- Job: rear bodywork of a toy car; it also holds a turning mast.
- Datum: x rearward from the front axle, y from the centreline, z from the floor.
- Chassis: rim at z = 12.3, y = ±17.5 from x = 93.4 rearward, wider ahead. Upright pegs, 2.5 x 4 mm, each with three crush ribs at its root that reach 1.34 mm from its axis: shoulders at z = 22 (x = 65, y = ±13.6) and z = 17.5 (x = 96, y = ±12.6).
- Mast at x = 69, from above: plug 10.4 mm, shoulder 11.2 mm across at z = 35, foot at z = 25. A groove 0.45 deep starts at z = 26.2. A rear tooth, 2.8 wide and 5.2 in radius, reaches z = 22.2 beside a core of 3.8 radius.
- The mast turns 150° each way with friction, pulls out at about 10 N and takes 0.45 N m at the ends of its turn. A 4.5 x 5.8 mm plug passes up the bore.
- Gearbox below: 11.3 mm wide from x = 84 to 108.5, top at z = 23.7; lower ahead of that, and up to 20 mm wide below z = 17.3.
- Tail, fitted first: lips at y = ±7.8, rear faces at x = 107.8, top z = 22.2, floor behind them z = 20.4. Its front edge rises from x = 107.3 at z = 12.3 to x = 111.3 at z = 20, then upright. Keep it from sliding off.
- Body, fitted later from above: it hides the front pegs and the deck back to about x = 85. The hump stands in its opening, 24.4 mm wide from x = 60.7 rearward. Ahead of the hump, a helmet's back is at x = 61.
- Yearly: 100,000.

Most of this part is a 1.2 mm ABS shell: a hump that rises to z = 36.6 round the mast and a lower deck over the gearbox. It comes from a straight-pull mould parted at the chassis rim.

The mast sits in a 10.6 mm bore inside a boss. Two slits free a finger 3.4 mm wide at the back, and its bead presses into the mast's groove. That gives friction, and a 45° flank lets the mast go by hand.

The end stop stands at the front, from 4 mm radius outward, so the mast's core passes inside it. At 0.45 N m it takes 450 / 4.6 = 98 N. The slits weaken the boss, so a block ties it to the hump's front and two 1.2 mm ribs tie it to the sides.

Two fingers under the roof drop behind the tail's lips with about 0.2 mm of play. Four bosses take the pegs.

CAD program (CadQuery, mm):

```python
"""Engine cover."""

import math
import cadquery as cq

WALL = 1.2
DRAFT = 1.5
SLOPE = math.tan(math.radians(DRAFT))
RIB_DRAFT = 0.7
PEG_D, PEG_L, LAND, PEG_PLAY = 2.5, 4, 2.9, 0.1  # a peg is free in its hole, and only its crush ribs grip
SOCKET_D, SOCKET_DEPTH = 4.8, 4.6
LATCH_PLAY = 0.2
SEAM = 0.3
HUMP_X, HUMP_Y = 61.2, 11.9
HUMP_TOP = [(60, 36.5), (70, 36.6), (80, 35.2), (90, 32.5), (100, 28.8), (112, 23.6)]
DECK_X = 75
DECK = [(11, 24.2), (16.5, 21.6), (17.3, 19.5)]  # half section
WAIST_Y, WAIST_Z = 17.5, 12.3  # where the cover meets the chassis
COVER_END = [(107, WAIST_Z), (111, 20), (110.7, 26)]
COVER_PEGS, COVER_PEG_Z = [(96, -12.6), (96, 12.6)], 17.5
LUG_PEGS, LUG_Z = [(65, -13.6), (65, 13.6)], 22  # carry the hump under the mast
TONGUE_Y = 7.8
TONGUE_Z = 20.4
TONGUE_W = 3
LOCK_X = 107.8
MAST_X, MAST_D = 69, 11.2
MAST_PLUG = 10.4
MAST_PLAY = 0.2
MAST_SEAT = 35
MAST_FOOT = 25
MAST_GROOVE = 26.2
MAST_SPRING, MAST_CATCH, MAST_FINGER_W = 0.3, 0.35, 3.4  # the cover's finger: drawn so far into the groove's flank, its catch and its width
SWIVEL, TOOTH_W, TOOTH_H = 150, 2.8, 3  # a tooth under the mast meets a stop where the cover's boss is tied to the hump's front
STOP_R, STOP_PLAY = 4, 0.2  # the stop's inner face, and its play to the mast's core and foot
BOSS_RIB_X, BOSS_RIB_DRAFT, BOSS_RIB_R = MAST_X + 3, 0.6, 0.4  # two ribs keep the slit boss from spreading at the stop


def inset(points, depth):
    """Each corner of an open polyline, moved to the left of its way by the depth."""
    ways = [(cq.Vector(b) - cq.Vector(a)).normalized() for a, b in zip(points, points[1:])]
    lefts = [cq.Vector(-w.y, w.x) for w in (ways[0], *ways, ways[-1])]
    return [
        (cq.Vector(p) + (a + b) * (depth / (1 + a.dot(b)))).toTuple()[:2]
        for p, a, b in zip(points, lefts, lefts[1:])
    ]


def across(points, y0=-40, y1=40):
    """A polygon drawn in x and z, carried from y0 to y1."""
    return cq.Workplane("XZ", origin=(0, y0, 0)).polyline(points).close().extrude(y0 - y1)


def cone(at, d, z0, z1, angle=DRAFT):
    """A round boss, d across at z0, that narrows toward z1."""
    tip = d / 2 - abs(z1 - z0) * math.tan(math.radians(angle))
    way = cq.Vector(0, 0, 1 if z1 > z0 else -1)
    return cq.Workplane(obj=cq.Solid.makeCone(d / 2, tip, abs(z1 - z0), cq.Vector(*at, z0), way))


def turned(profile, angle=360):
    """A solid of revolution about z from (r, z) corners."""
    return cq.Workplane("XZ").polyline(profile).close().revolve(angle, (0, 0, 0), (0, 1, 0))


def peg_hole():
    """A peg's hole, with a chamfered mouth at z = 0, a straight land and draft beyond it."""
    r, depth = (PEG_D + PEG_PLAY) / 2, SOCKET_DEPTH
    return turned([(0, -1), (r + 0.25, -1), (r + 0.25, 0), (r, 0.3), (r, LAND), (r - (depth - LAND) * SLOPE, depth), (0, depth)])


def block(x0, x1, y0, y1, z0, z1, angle=0):
    """A box that narrows from z0 toward z1 by the angle."""
    shrink = 2 * abs(z1 - z0) * math.tan(math.radians(angle))
    return (
        cq.Workplane("XY", origin=((x0 + x1) / 2, (y0 + y1) / 2, z0))
        .rect(x1 - x0, y1 - y0)
        .workplane(offset=z1 - z0)
        .rect(x1 - x0 - shrink, y1 - y0 - shrink)
        .loft(ruled=True, combine=True)
    )


def rear_deck(depth, bottom):
    """The rear deck, depth inside its skin."""
    half = [(WAIST_Y, WAIST_Z), *DECK[::-1]]
    outline = inset(half + [(-y, z) for y, z in half[::-1]], depth)
    return (
        cq.Workplane("YZ", origin=(DECK_X, 0, 0))
        .polyline([(outline[0][0], bottom), *outline[1:-1], (outline[-1][0], bottom)])
        .close()
        .extrude(40)
        .edges("|X")
        .filter(lambda e: e.Center().z > 16)
        .fillet(1.5)
        .intersect(across([(DECK_X + depth, bottom), (120, bottom), (120, 30), (DECK_X + depth + 0.6, 30)]))
    )


def cover_form(wall=0.0):
    """Hump and rear deck as one solid, or the room inside them."""
    bottom = WAIST_Z - bool(wall)
    x, y = HUMP_X + wall - 0.5, HUMP_Y - wall + 0.3
    sides = (
        cq.Workplane("XY", origin=(0, 0, bottom))
        .polyline([(x, -y), (120, -y), (120, y), (x, y)])
        .close()
        .extrude(40 - bottom, taper=2)
    )
    hump = (
        cq.Workplane("XZ", origin=(0, -40, 0))
        .spline(inset(HUMP_TOP, -wall))
        .lineTo(HUMP_TOP[-1][0], bottom)
        .lineTo(HUMP_TOP[0][0], bottom)
        .close()
        .extrude(-80)
        .intersect(sides)
        .edges()
        .filter(lambda e: e.Center().z > bottom + 5 and e.Center().x < HUMP_TOP[-1][0] - 2)
        .fillet(0.5 if wall else 1.3)
    )
    return hump.union(rear_deck(wall, bottom))


def cover_skin():
    skin = cover_form().cut(
        across([(COVER_END[1][0] + 0.3, 10), *COVER_END[1:], (125, COVER_END[2][1]), (125, 10)])
    )
    for at in LUG_PEGS:
        skin = skin.union(cone(at, SOCKET_D + 0.9, WAIST_Z, LUG_Z + PEG_L + 0.2))
    return skin


def mast_boss():
    """The mast's bearing under the roof, tied to the hump's front and sides. Two slits free a spring finger at its back."""
    low, tip, root = MAST_FOOT - TOOTH_H, MAST_GROOVE - 0.7, MAST_SEAT - 0.6
    half, slit = MAST_FINGER_W / 2, 1.2
    rib = block(BOSS_RIB_X - WALL / 2, BOSS_RIB_X + WALL / 2, MAST_PLUG / 2, HUMP_Y, MAST_SEAT + 1, low, BOSS_RIB_DRAFT)
    y, z, r, far = half + slit / 2, root - slit / 2, slit / 2, 25
    slot = (
        cq.Workplane("YZ", origin=(MAST_X, 0, 0))
        .moveTo(y - r, z)
        .threePointArc((y, z + r), (y + r, z))
        .lineTo(y + r + far * SLOPE, z - far)
        .lineTo(y - r - far * SLOPE, z - far)
        .close()
        .extrude(9)
    )
    return (
        cone((MAST_X, 0), MAST_PLUG + MAST_PLAY + 2 * WALL + 0.3, 38, low, RIB_DRAFT)
        .union(block(HUMP_X, MAST_X - MAST_PLUG / 2 + 0.5, -2.6, 2.6, 38, low, RIB_DRAFT))
        .union(rib)
        .union(rib.mirror("XZ"))
        .cut(block(MAST_X, MAST_X + 9, -half - slit / 2, half + slit / 2, low - 1, tip))
        .cut(slot)
        .cut(slot.mirror("XZ"))
    )


def cover_hollow():
    lock = block(LOCK_X + LATCH_PLAY - 0.1, LOCK_X + 2, TONGUE_Y - TONGUE_W / 2, TONGUE_Y + TONGUE_W / 2, 26, TONGUE_Z + SEAM, 1)
    hollow = (
        cover_form(WALL)
        .union(across([(55, 10), (DECK_X - 0.3, 10), (DECK_X - 0.3, LUG_Z), (55, LUG_Z)]))  # the hump's front ends inside the body
        .union(across([(COVER_END[0][0], 10), *COVER_END[:2], (120, COVER_END[1][1]), (120, 10)]))
        .cut(mast_boss())
        .faces()
        .filter(lambda f: abs(f.Center().x - BOSS_RIB_X) < WALL and abs(f.normalAt().x) > 0.99)
        .edges()
        .filter(lambda e: e.Center().z > LUG_Z + 1)
        .fillet(BOSS_RIB_R)
        .cut(lock)
        .cut(lock.mirror("XZ"))
    )
    for at in COVER_PEGS:
        hollow = hollow.cut(cone(at, SOCKET_D + 0.5, 38, COVER_PEG_Z, 0.7))
    for at in [(*at, COVER_PEG_Z) for at in COVER_PEGS] + [(*at, LUG_Z) for at in LUG_PEGS]:
        hollow = hollow.union(peg_hole().translate(at))
    return hollow


def mast_seat():
    """The bore for the mast, less the bead on the spring finger and the stop for the mast's tooth."""
    r, mouth, low = (MAST_PLUG + MAST_PLAY) / 2, MAST_D / 2 + 0.1, MAST_FOOT - TOOTH_H
    crest, nose = MAST_PLUG / 2 - MAST_SPRING - MAST_CATCH, MAST_GROOVE + MAST_CATCH
    bead = turned([(r + 0.2, nose - (r + 0.2 - crest)), (crest, nose), (crest, nose + 0.2), (r + 0.2, nose + 1.8)]).intersect(
        block(0, 9, -MAST_FINGER_W / 2 - 0.5, MAST_FINGER_W / 2 + 0.5, low, MAST_SEAT)
    )
    width = 2 * (180 - SWIVEL)
    stop = turned(
        [(STOP_R, low), (r + 1, low), (r + 1, MAST_FOOT - STOP_PLAY), (STOP_R, MAST_FOOT - STOP_PLAY)], width
    ).rotate((0, 0, 0), (0, 0, 1), 180 - width / 2)
    tooth = block(0, 9, -TOOTH_W / 2, TOOTH_W / 2, low - 1, MAST_FOOT)
    for at in (-SWIVEL, SWIVEL):
        stop = stop.cut(tooth.rotate((0, 0, 0), (0, 0, 1), at))
    return (
        turned([(0, low), (r - 0.06, low), (r + 0.06, MAST_SEAT), (mouth, MAST_SEAT), (mouth + 0.2, 38), (0, 38)])
        .cut(bead)
        .cut(stop)
        .translate((MAST_X, 0, 0))
    )


result = cover_skin().cut(cover_hollow()).cut(mast_seat())
```
